- Spins at 5,500 rpm and throws hollow 30 mm balls along a barrel of 32.5 mm bore.
- Datum: the wheel's own axis, and the barrel's centre plane, z = 0. The barrel's axis is 37.75 from the wheel's axis. Sizes in mm.
- A silicone ring, 34 bore x 5 cord before stretching, does the gripping. It should squeeze the ball by 1 against the far wall.
- Motor above, shaft down: 3.17 shaft with a flat, ending at z = 2. The motor's plate has its underside at z = 16.
- Two M3 screws, heads 5.7 across and 1.65 high, hold the motor from under that plate, 12.5 from the axis. They must be reachable with the wheel in place.
- Guard: inner radius 28.4, floor at z = -15.
- Splashes; 0.05 N m at most.
- One a year.

At 5,500 rpm the wheel has to run true, so rim, ring groove and bore are turned in one chucking. Acetal machines cleanly and doesn't mind water. The rim's own stress is only 1,410 x 13.2² = 0.25 MPa.

The far wall is 37.75 + 16.25 = 54 mm from the axis. A 30 mm ball squeezed by 1 mm leaves 25 mm for the wheel's radius, so the fitted ring measures 50 mm across. The body is 46 mm in diameter and 8 mm wide. Its groove has a floor of 41 mm, which stretches the 34 mm ring and keeps it seated.

The hub points up to the motor. It is 16 mm across and ends at z = 12, clear of the screw heads at 14.35. It grips 10 mm of shaft in a 3.2 mm bore, and an M3 set screw bears on the flat.

Six 7 mm holes at 12.5 mm radius let a key through to the motor's screws. They are evenly spaced, so they don't unbalance the wheel.

The part in CadQuery (millimetres):

```python
"""Launch wheel."""

import cadquery as cq

FLY_CORD = 5
FLY_BODY_D = 46
FLY_W = 8
FLY_HUB_D = 16
FLY_HUB_H = 8
FLY_BORE = 3.2
FLY_GROOVE_R, KEY_HOLE, KEY_HOLES = FLY_BODY_D / 2, 7, 6
MOTOR_PITCH = 25
SET_SCREW_Z = (FLY_W + FLY_HUB_H) / 2


def make_launch_wheel():
    wheel = (
        cq.Workplane("XY")
        .cylinder(FLY_W, FLY_BODY_D / 2)
        .faces(">Z")
        .workplane()
        .circle(FLY_HUB_D / 2)
        .extrude(FLY_HUB_H)
        .faces(">Z")
        .edges()
        .chamfer(0.5)
    )
    groove = (
        cq.Workplane("XZ")
        .moveTo(FLY_GROOVE_R, 0)
        .circle(FLY_CORD / 2)
        .revolve(360, (0, 0, 0), (0, 1, 0))
    )
    wheel = (
        wheel.cut(groove)
        .faces(">Z")
        .workplane(origin=(0, 0, 0))
        .hole(FLY_BORE)
        .faces(">Z")
        .workplane(origin=(0, 0, 0))
        .polarArray(MOTOR_PITCH / 2, 90, 360, KEY_HOLES)  # ways for the key to the motor's screws
        .hole(KEY_HOLE)
    )
    set_screw = (
        cq.Workplane("YZ", origin=(-FLY_HUB_D / 2, 0, SET_SCREW_Z))
        .circle(3 / 2)
        .extrude(FLY_HUB_D)
    )
    return wheel.cut(set_screw)  # tapped through for the M3 set screw


result = make_launch_wheel()
```
